A small servo motor in a robot's wrist fork drives a toothed belt. This part carries the motor and lets the belt be tightened. Datum: the motor's axis on the fork's seat; v points along the belt to the driven pulley, u across.

- The seat has M4 threads at u ±36.5, v 14.5 and −22.
- Motor: flange 60 mm square and 7 mm thick, centring boss Ø50 × 3, four Ø5.5 holes on a circle of Ø70 at 45°. It hangs on the fork's inner side, with its screws put in from its own back. Mass 1.2 kg.
- Belt adjustment ±1.5 mm along v.
- Belt force at peak torque: 1.92 N m / 14.3 mm = 134 N.
- Room: walls at u ±42; two Ø9.5 bosses at u ±42, v 28.5.
- 300 a year.

The motor's screws come from its back, so the plate itself must hold their threads. In steel, 5 mm gives an M5 screw one diameter of thread, and a 12 mm screw through the 7 mm flange ends flush. A flat S235 plate is laser cut, tapped and zinc plated.

A hole of Ø50.3 centres the motor's boss. Four slots along v, 4.5 mm wide and 3 mm between end centres, give the ±1.5 mm. Four M4 screws clamp with several kilonewtons each, so friction easily holds the 134 N.

The plate is 83 mm wide, which brings the slots over the seat's threads inside the walls. Toward the driven pulley it narrows to 62 mm from v = 22. Pushed fully forward, 1.75 mm with the screws' play in the slots, that step reaches 23.75 mm, where the bosses begin. Its corners, rounded to 4 mm, still clear them by about 1 mm.

CAD program (CadQuery, mm):

```python
"""J5 motor plate."""

import cadquery as cq

CLEAR = {3: 3.4, 4: 4.5, 5: 5.5, 6: 6.6, 8: 9, 10: 11, 12: 14}
MOTOR_5_PILOT = 50
MOTOR_5_PCD = 70
MOTOR_5_M = 5
PLATE_T = 5
PLATE_SLIDE = 1.5
J5_PLATE_SCREWS = [(u, v) for u in (-36.5, 36.5) for v in (-22, 14.5)]

# x, y, corner radius
half = [(31, 30.5, 3), (31, 22, 1), (41.5, 22, 4), (41.5, -30.5, 4)]

plate = (
    cq.Workplane("XY")
    .polyline([(u, v) for u, v, r in half] + [(-u, v) for u, v, r in half[::-1]])
    .close()
    .extrude(PLATE_T)
)
for u, v, r in half:
    for x in (-u, u):
        plate = plate.edges(cq.selectors.NearestToPointSelector((x, v, PLATE_T / 2))).fillet(r)

# pilot
plate = plate.faces(">Z").workplane(origin=(0, 0, 0)).hole(MOTOR_5_PILOT + 0.3)

# motor screws
plate = (
    plate.faces(">Z")
    .workplane(origin=(0, 0, 0))
    .polarArray(MOTOR_5_PCD / 2, 45, 360, 4)
    .hole(MOTOR_5_M)
)

# The slots let the motor slide to tension its belt.
plate = (
    plate.faces(">Z")
    .workplane(origin=(0, 0, 0))
    .pushPoints(J5_PLATE_SCREWS)
    .slot2D(2 * PLATE_SLIDE + CLEAR[4], CLEAR[4], 90)
    .cutThruAll()
)

result = plate
```
